- Keeps spat metal and spray off the position switches on top of a shot cylinder.
- Datum: the front face of the cylinder's head, and the shot axis.
- It sits on a guide block, 234 mm wide and 34 long, that starts at the datum. The block's top is 261 mm above the axis and has two M5 holes, 120 mm apart, 17 mm behind the datum.
- A switch rod runs through the block 160 mm above the axis. The rod and the switches' rail reach 469 mm back. The switches extend 78 mm to one side, plus plugs, and their cables leave downward.
- Room: bolt heads stand 494 mm behind the datum. A stay's flange passes 282 mm above the axis, and the head's top is at 120 mm. An arm stops 71 mm in front.
- The fitter must reach the switches when a die is changed.
- 60 a year.

The switches need a roof and two sides and must stay easy to reach, so the cover is a channel open below and at both ends. It is laser cut from 2 mm DC01, bent twice and powder coated. Two M5 screws release it.

It is 527 mm long. At the back it ends 492 mm behind the datum, past the rail and 2 mm short of the bolt heads. In front it reaches 35 mm beyond the guide block, to shelter the place where the rod enters.

The outside width is 240 mm. That leaves 1 mm a side round the block, and about 40 mm beside the switches for plugs and cables.

All the support is at the front, and 458 mm hangs free behind the guide block. A flat lid would sag and rattle there. The 137 mm sides make it a stiff beam. They end 126 mm above the axis, 6 mm over the head, and the cables leave through the open underside.

The part in build123d (millimetres):

```python
"""Stroke cover. x runs back from the front face of the cylinder's head; z = 0 is the cover's top, 263 above the shot axis."""

import math
from build123d import *

def grid(us, vs):
    return [(u, v) for u in us for v in vs]


def polar(r, angle, u=0, v=0):
    return u + r * math.cos(math.radians(angle)), v + r * math.sin(math.radians(angle))


def heading(a, b):
    return math.degrees(math.atan2(b[1] - a[1], b[0] - a[0]))


CENTRE = ((0, 0),)
SHEET = 2
CLEAR = {4: 4.5, 5: 5.5, 6: 6.6, 8: 9, 10: 11, 12: 13.5, 16: 17.5, 20: 22, 24: 26}  # ISO 273
HEAD_X = 1056
HEAD_SQUARE = 240
HEAD_PLATE = 34
COVER_X = (1021, 1548)
COVER_Z = (126, 263)
COVER_SCREWS = (-60, 60)
ADD, CUT = Mode.ADD, Mode.SUBTRACT


def across(axis, a, b):
    """The sketch plane of a feature that runs from a to b along an axis. Its u and v are the other two axes, in the order x, y, z."""
    return {"X": Plane.YZ.offset(min(a, b)), "Y": Plane.XZ.offset(-max(a, b)), "Z": Plane.XY.offset(min(a, b))}[axis]


def boss(axis, d, a, b, places=CENTRE, mode=ADD):
    with Locations(*[across(axis, a, b).location * Pos(u, v) for u, v in places]):
        Cylinder(d / 2, abs(b - a), align=(Align.CENTER, Align.CENTER, Align.MIN), mode=mode)


def holes(axis, d, a, b, places=CENTRE):
    boss(axis, d, a, b, places, CUT)


def outline(plane, corners):
    """A sketch of corners (u, v) or (u, v, radius)."""
    with BuildSketch(plane) as section:
        Polygon(*[c[:2] for c in corners], align=None)
        for u, v, r in (c for c in corners if len(c) > 2):
            fillet(section.vertices().sort_by_distance((u, v, 0))[0], r)
    return section.sketch


def prism(axis, corners, a, b, mode=ADD):
    plane = across(axis, a, b)
    extrude(outline(plane, corners), abs(b - a), dir=plane.z_dir, mode=mode)


def folded(axis, line, t, a, b, r=0):
    """Sheet that lies to the left of a line of corners (u, v), bent at an inside radius of r or one thickness."""
    r, ways = r or t, [heading(p, q) for p, q in zip(line, line[1:])]
    near, far = [line[0]], [polar(t, ways[0] + 90, *line[0])]
    for corner, before, after in zip(line[1:], ways, ways[1:]):
        turn = (after - before + 180) % 360 - 180
        near.append((*corner, r + t if turn > 0 else r))
        far.append((*polar(t / math.cos(math.radians(turn / 2)), before + turn / 2 + 90, *corner), r if turn > 0 else r + t))
    prism(axis, [*near, line[-1], polar(t, ways[-1] + 90, *line[-1]), *far[::-1]], a, b)


half, low = HEAD_SQUARE / 2, COVER_Z[0] - COVER_Z[1]
with BuildPart() as cover:
    folded("X", [(half, low), (half, 0), (-half, 0), (-half, low)], SHEET, COVER_X[0] - HEAD_X, COVER_X[1] - HEAD_X)
    holes("Z", CLEAR[5], -SHEET, 0, grid((HEAD_PLATE / 2,), COVER_SCREWS))

result = cover.part
```
